This is the outer shell of a mains relay, 200,000 a year, on a 95 °C heatsink. From the middle of the heatsink's 22.2 × 78 mm face:

- Hooks of a base inside, 3.8 mm wide, catch outwards at z = 11.2, y = ±19.9 on both sides. The base's floor is 1.5 mm thick.
- Two M3 screws at x = -7.1, y = ±34 clamp shell and base, through 4 mm sleeves 3 mm high under 6 mm washers.
- Terminal pads have their tops at z = 14.5 (x = 4.2, y = ±34; 10.9 × 7.8 mm; 1.2 Nm) and z = 18 (x = -6.2, y = ±12; 8 × 6.6 mm; 0.8 Nm). Lugs 9 and 7 mm wide enter from the ends, and the shell must hold the pads against torque and lift.
- A cover rests at z = 28. Its barbs catch at z = 24.4 (x negative, y = 0, 12.8 mm wide) and 18.2 (x positive, y = ±12, 8 mm wide).
- A 2.4 mm light rod enters at x = -6.2, y = 0, and its 2.8 × 5 × 1 mm lens must end flush.
- Posts of the base carry the terminal pads. The pads' legs, 7 and 3.4 mm wide, drop on their inward side to a 1.6 mm circuit board. Its top is at z = 9.2, and the shell must hold it down on the rim of the base's tray.

Relays stand at 25 mm pitch.

One moulded shell can insulate, guide the lugs and hold the terminals. PBT-GF30 V0 stays stiff beside the hot metal and resists fire. The shell is 22.5 mm wide and 79 mm long, with 1.2 mm walls and 0.5° of draft.

Four pockets open to the ends. At their floors they are 9.7 and 7.0 mm wide, which only just admits the smaller lugs, and the walls lie on the pads' margins and hold them down. Ribs below, with lead-ins, bite 0.04 mm into the pads' edges and resist the torque. The smaller pads lie beside a thin outer wall, so further ribs at their corners lead the torque along the walls. The ribs' strength needs a torque test.

Two wells, 6.4 mm wide at the top, take the screws. Their floors are 1.5 mm thick and, with the base, match the sleeves' 3 mm, so the preload bypasses the plastic.

All windows for hooks and barbs lie in the two long sides, where two slides form them.

CAD program (build123d, mm):

```python
"""Housing."""

from math import radians, tan
from build123d import *

SLEEVE = (4, 3.2, 3)
PLAY = 0.1
DRAFT, WALL, EDGE_R, ROOT_R = 0.5, 1.2, 0.4, 0.3
HOUSING_L, HOUSING_W, HOUSING_H, HOUSING_R = 79, 22.5, 28, 0.6
SHOULDER_Z, TOWER_X, SIDE_X, FENCE_Y, SILL_Y = 15.3, -2.6, 9.9, 17.8, 16.6
WELL_X, WELL_Y, WELL_D = -7.1, 34, 6.4
LOAD_X, LOAD_Y, LOAD_Z, LOAD_POCKET_W, LOAD_POCKET_Y = 4.2, 34, 14.5, 9.9, 27.5
INPUT_X, INPUT_Y, INPUT_Z, INPUT_POCKET_Y = -6.2, 12, 18, 7.2
FENCE_X = 2 * INPUT_X - TOWER_X
WINDOW_W, WINDOW_Z, WINDOW_H, NOTCH_Z = 4.2, 11, 1.5, 13.8
SEAM, SEAM_Z, POCKET_R = (6.4, 4.6), 12.2, 1.2  # shallow panel round each window for the base's hooks; the terminal pockets' corners
LENS_W, LENS_L, LENS_T = 2.8, 5, 1
PIPE_D = 2.4
NEST_GAP, NEST_DEEP, NEST_WALL, GRIP_W, CRUSH = 0.4, 2.5, 0.8, 2, 0.04  # the terminals' nests and their crush ribs
COVER_T = 1.5
FRONT_CLIP_Y, FRONT_CLIP_H = 6.4, 5.8
BACK_CLIP_Y = (8, 16)
BACK_CLIP_H, BACK_BARB, FRONT_BARB, BARB_H = 12, 0.6, 0.45, 0.7
CLIP_ROOM, CLIP_LAND_Z, PRY_W, PRY_X, PRY_DEEP = 0.5, 19.6, 4, -9.2, 1.2
FLOOR_T = 1.5
BOARD_T = 1.6
BOARD_Z = 7.6
RIB_Y = 14.5
BOARD_TOP = BOARD_Z + BOARD_T
SNAP_Y = FENCE_Y + WINDOW_W / 2
SLEEVE_HOLE = SLEEVE[0] + 2 * PLAY
LOAD = dict(x=LOAD_X, y=LOAD_Y, z=LOAD_Z, thread=4, pitch=0.7, t=1.2, r=1, collar=1.3, w=10.9, toe=3.9, heel=5.5,
            leg=7, pin=5, posts=(30.6, 37.8), head=(7, 2.6), length=8, plate=8.6, boxed=False)
INPUT = dict(x=INPUT_X, y=INPUT_Y, z=INPUT_Z, thread=3.5, pitch=0.6, t=1, r=0.8, collar=1.1, w=8, toe=3.3, heel=4.6,
             leg=3.4, pin=1.6, posts=(11.1, 14.1), head=(6, 2.3), length=6, plate=6.6, boxed=True)
ENDS = (-1, 1)
HANGING = (Align.CENTER, Align.CENTER, Align.MAX)


def drafted(x, y, z, r=0):
    """A block over the spans x and y at the height z[0], which tapers toward z[1]."""
    w, l = abs(x[1] - x[0]), abs(y[1] - y[0])
    with BuildPart() as part:
        with BuildSketch():
            RectangleRounded(w, l, r) if r else Rectangle(w, l)
        extrude(amount=abs(z[1] - z[0]))
        draft(part.faces().filter_by(Axis.Z, reverse=True), Plane.XY, DRAFT)
    return Location((sum(x) / 2, sum(y) / 2, z[0]), (0 if z[1] > z[0] else 180, 0, 0)) * part.part


def drafted_pin(d, length):
    """A round pin that hangs from z = 0 and tapers toward its tip."""
    with BuildPart() as part:
        Cone(d / 2 - length * tan(radians(DRAFT)), d / 2, length, align=HANGING)
    return part.part


def span(size, middle=0):
    return middle - size / 2, middle + size / 2


RECESSES = {
    "shoulder": ((-HOUSING_W, TOWER_X), (FENCE_Y, HOUSING_L), SHOULDER_Z),
    "wire way": ((FENCE_X, TOWER_X), (SILL_Y, HOUSING_L), SHOULDER_Z),
    "input pocket": ((FENCE_X, TOWER_X), (INPUT_POCKET_Y, HOUSING_L), INPUT_Z),
    "load pocket": (span(LOAD_POCKET_W, LOAD_X), (LOAD_POCKET_Y, HOUSING_L), LOAD_Z),
    "front notch": ((-HOUSING_W, -SIDE_X), span(WINDOW_W, SNAP_Y), NOTCH_Z),
    "back groove": ((SIDE_X, HOUSING_W), span(WINDOW_W, SNAP_Y), NOTCH_Z),
    "front clip seat": ((-HOUSING_W, -SIDE_X), span(2 * FRONT_CLIP_Y + 4 * PLAY), HOUSING_H + COVER_T - FRONT_CLIP_H - 2 * PLAY),
    "back clip seat": ((SIDE_X, HOUSING_W), span(2 * BACK_CLIP_Y[1] + 4 * PLAY), HOUSING_H + COVER_T - BACK_CLIP_H - 2 * PLAY),
    "back clip room": ((SIDE_X - CLIP_ROOM, HOUSING_W), span(2 * BACK_CLIP_Y[1] + 4 * PLAY), CLIP_LAND_Z),
    "pry notch": ((-HOUSING_W, PRY_X), span(PRY_W), HOUSING_H - PRY_DEEP),
    "lens seat": (span(LENS_W + 2 * PLAY, INPUT_X), span(LENS_L + 2 * PLAY), HOUSING_H - LENS_T),
}
CLIPS = [(-1, span(2 * FRONT_CLIP_Y), FRONT_CLIP_H, FRONT_BARB),
         *[(1, [end * y for y in BACK_CLIP_Y], BACK_CLIP_H, BACK_BARB) for end in ENDS]]
WINDOWS = [(side, end * SNAP_Y, WINDOW_Z + WINDOW_H / 2, WINDOW_W, WINDOW_H) for side in ENDS for end in ENDS] + [
    (side, sum(y) / 2, HOUSING_H + COVER_T - depth + BARB_H / 2, abs(y[1] - y[0]) + 2 * PLAY, BARB_H + 4 * PLAY)
    for side, y, depth, _ in CLIPS]


def housing_form(inset):
    """The housing's solid form, with every face but the bottom moved in by inset."""
    with BuildPart() as form:
        add(drafted(span(HOUSING_W - 2 * inset), span(HOUSING_L - 2 * inset), (0, HOUSING_H - inset), HOUSING_R))
        for name, ((x0, x1), (y0, y1), floor) in RECESSES.items():
            for end in ENDS:
                add(drafted((x0 - inset, x1 + inset), (end * (y0 - inset), end * (y1 + inset)), (HOUSING_H, floor - inset),
                            POCKET_R if "pocket" in name else ROOT_R), mode=Mode.SUBTRACT)
    return form.part


def nest(terminal):
    """The room from below for the terminal at +y, and the block round it

    The pocket's walls lie on the pad's margins and hold it on its posts. Ribs with a lead-in grip its edges against the
    screw's torque, and one more stands before its toe against the wire's pull. A pad beside a thin wall is boxed in:
    ribs at the corners of toe and heel lead the torque along the walls.
    """
    x, y, z, half, toe = terminal["x"], terminal["y"], terminal["z"], terminal["w"] / 2, terminal["toe"]
    x0, x1 = max(x - half - NEST_GAP, NEST_WALL - HOUSING_W / 2), x + half + NEST_GAP
    with BuildPart() as rib:
        with BuildSketch(Plane.XZ):
            Polygon((0, 0), (0, -terminal["t"]), (NEST_GAP, -NEST_DEEP), (NEST_GAP, 0), align=None)
        extrude(amount=GRIP_W / 2, both=True)
    with BuildPart() as room:
        add(drafted((x0, x1), span(2 * (toe + NEST_GAP), y), (0, z)))
        add(drafted(span(terminal["leg"] + 2 * NEST_GAP, x), (y - terminal["heel"] - 2 * WALL, y), (0, z)))
        with Locations(*[Location((x + side * (half - CRUSH), y + end * (toe - GRIP_W / 2), z), (0, 0, 90 - 90 * side))
                         for side in ENDS for end in ENDS], Location((x, y + toe + PLAY, z), (0, 0, 90))):
            add(rib.part, mode=Mode.SUBTRACT)
        if terminal["boxed"]:
            with Locations([Location((x + side * (half + NEST_GAP - GRIP_W / 2), y + end * (toe - CRUSH), z), (0, 0, 90 * end))
                            for side in ENDS for end in ENDS]):
                add(rib.part, mode=Mode.SUBTRACT)
    return room.part, drafted((x0 - WALL - NEST_GAP, x1 + NEST_WALL), span(2 * (toe + NEST_GAP + WALL), y), (HOUSING_H, z - NEST_DEEP))


def housing_hollow():
    with BuildPart() as hollow:
        add(housing_form(WALL))
        boss = WELL_D / 2 + WALL
        for end in ENDS:  # the wells stand on the base's floor
            add(drafted((-HOUSING_W, WELL_X + boss), (end * (WELL_Y - boss), end * HOUSING_L), (SHOULDER_Z, FLOOR_T), boss),
                mode=Mode.SUBTRACT)
        for side, y in ((-1, 0), (1, -RIB_Y), (1, RIB_Y)):  # ribs hold the board on the tray's rim
            add(drafted((side * (SIDE_X - WALL), side * HOUSING_W), span(WALL, y), (HOUSING_H, BOARD_TOP)), mode=Mode.SUBTRACT)
        for room, block in (nest(LOAD), nest(INPUT)):
            add([block, block.mirror(Plane.XZ)], mode=Mode.SUBTRACT)
            add([room, room.mirror(Plane.XZ)])
    return hollow.part


def side_windows(side, reach):
    """The windows of one side, from within the wall out to reach."""
    with BuildPart() as cores:
        with BuildSketch(Plane.YZ.offset(side * (SIDE_X - 2 * WALL))):
            for _, y, z, width, height in (window for window in WINDOWS if window[0] == side):
                with Locations((y, z)):
                    Rectangle(width, height)
        extrude(amount=side * (reach - SIDE_X + 2 * WALL))
        with BuildSketch(Plane.YZ.offset(side * reach)), Locations([(end * SNAP_Y, SEAM_Z) for end in ENDS]):
            Rectangle(*SEAM)
        extrude(amount=side * (HOUSING_W / 2 - 2 * PLAY - reach))
    return cores.part


with BuildPart() as housing:
    add(housing_form(0))
    shoulders = housing.edges().filter_by_position(Axis.Z, SHOULDER_Z - 0.01, SHOULDER_Z + 0.01)
    fillet([e for e in shoulders if abs(e.center().Y) > HOUSING_L / 2 - WALL or e.center().X < EDGE_R - HOUSING_W / 2], EDGE_R)
    add(housing_hollow(), mode=Mode.SUBTRACT)
    with Locations([(WELL_X, end * WELL_Y, SHOULDER_Z) for end in ENDS]):
        add(drafted_pin(WELL_D, SHOULDER_Z - SLEEVE[2]), mode=Mode.SUBTRACT)
        Hole(SLEEVE_HOLE / 2, SHOULDER_Z)  # the screws hold the wells' floors and the base under them
    for side in ENDS:
        add(side_windows(side, HOUSING_W), mode=Mode.SUBTRACT)
    with Locations((INPUT_X, 0, HOUSING_H - LENS_T)):
        Hole(PIPE_D / 2 + PLAY, WALL)

result = housing.part
```
